People stop this rover by slapping a red mushroom button. The part holds that button and a smaller start button above the deck. Datum: deck surface, centre of the four fixing screws; x along the deck's edge, y outward.
- Fixing: M3 screws through deck and rail at x ±53.7, y ±5.7.
- Stop button: M16 body, 30 mm head that rises 22 mm above its panel, 19 mm nut, 32 mm deep below the panel with its tags.
- Start button: M12 body, 15 mm head, 14 mm nut, 22 mm deep.
- The stop's top must be at least 60 mm above the deck, so a palm meets it first.
- A blow of 150 N straight down on it, with no lasting bend.
- Room: x -61 to 66, y inward to -24.
- Greenhouse damp. 20 a year.

The stop must stand at least 60 mm up and reaches 32 mm below its panel, so the panel is raised on two legs: a hat bent from one strip of 5052, open at both sides for wires. Laser and press brake suit 20 a year, and it is anodised.

The top lies 44 mm above the deck. That puts the mushroom at 66 mm and leaves 12 mm under its tags for the leads.

The strip is 32 mm wide and 3 mm thick, with its legs 66 mm apart. Taken as a simple beam, 150 N at the stop, 18 mm from one leg, gives 150 x 18 x 48 / 66 = 1960 N mm. Beside the 16.2 mm hole only 15.8 mm of width is left, with a modulus of 23.7 mm³, so the stress is 83 MPa, about half of what the alloy bears.

The button holes are 31 mm apart, which leaves 8.5 mm between the heads. Both nuts sit on the flat between the bends. The feet reach 59 mm out and take the four screws.

CAD program (CadQuery, mm):

```python
"""Stop bracket. z = 0 is the deck's surface; the origin lies 4 mm inward of the screws' centre, under the line of the buttons."""

import math
import cadquery as cq

CHANNEL = 32
PLATE = 3
PITCH = 16
RING = PITCH / 2  # the rail's small holes stand on this radius round every second of its big holes
DIAGONAL = RING * math.cos(math.radians(45))
FRAME_W = 224
SIDE_Y = (FRAME_W - CHANNEL) / 2
DECK_W = 216
M3_CLEAR = 3.4
STOP_AT, STOP_X, STOP_HOLE, START_X, START_HOLE = (-PITCH, DECK_W / 2 - PITCH), -15, 16.2, 16, 12.2
STOP_STEP, STOP_BRACKET_W, STOP_WEB, STOP_FOOT = 44, 32, 33, 59  # the mushroom stands 18 above all within a palm's breadth

STOP_HOLES = [(a * (3 * PITCH + DIAGONAL), SIDE_Y - STOP_AT[1] + y) for a in (-1, 1) for y in (-DIAGONAL, DIAGONAL)]

inside, outside = STOP_WEB - PLATE / 2, STOP_WEB + PLATE / 2
section = [
    (STOP_FOOT, 0),
    (inside, 0),
    (inside, STOP_STEP - PLATE),
    (-inside, STOP_STEP - PLATE),
    (-inside, 0),
    (-STOP_FOOT, 0),
    (-STOP_FOOT, PLATE),
    (-outside, PLATE),
    (-outside, STOP_STEP),
    (outside, STOP_STEP),
    (outside, PLATE),
    (STOP_FOOT, PLATE),
]


def at_bend(edge):
    return abs(edge.Center().x) < STOP_FOOT - PLATE


bracket = cq.Workplane("XZ").polyline(section).close().extrude(STOP_BRACKET_W / 2, both=True)

# bends: one thickness inside, two outside
bracket = bracket.edges("|Y").edges("not (<Z or >Z)").filter(at_bend).fillet(PLATE)
bracket = bracket.edges("|Y").edges("<Z or >Z").filter(at_bend).fillet(2 * PLATE)

# corners of the feet
bracket = bracket.faces("<X or >X").edges("|Z").fillet(PLATE)

# holes for the buttons and the screws
bracket = (
    bracket
    .cut(cq.Workplane("XY").center(STOP_X, 0).circle(STOP_HOLE / 2).extrude(STOP_STEP))
    .cut(cq.Workplane("XY").center(START_X, 0).circle(START_HOLE / 2).extrude(STOP_STEP))
    .cut(cq.Workplane("XY").pushPoints(STOP_HOLES).circle(M3_CLEAR / 2).extrude(STOP_STEP))
)

result = bracket
```
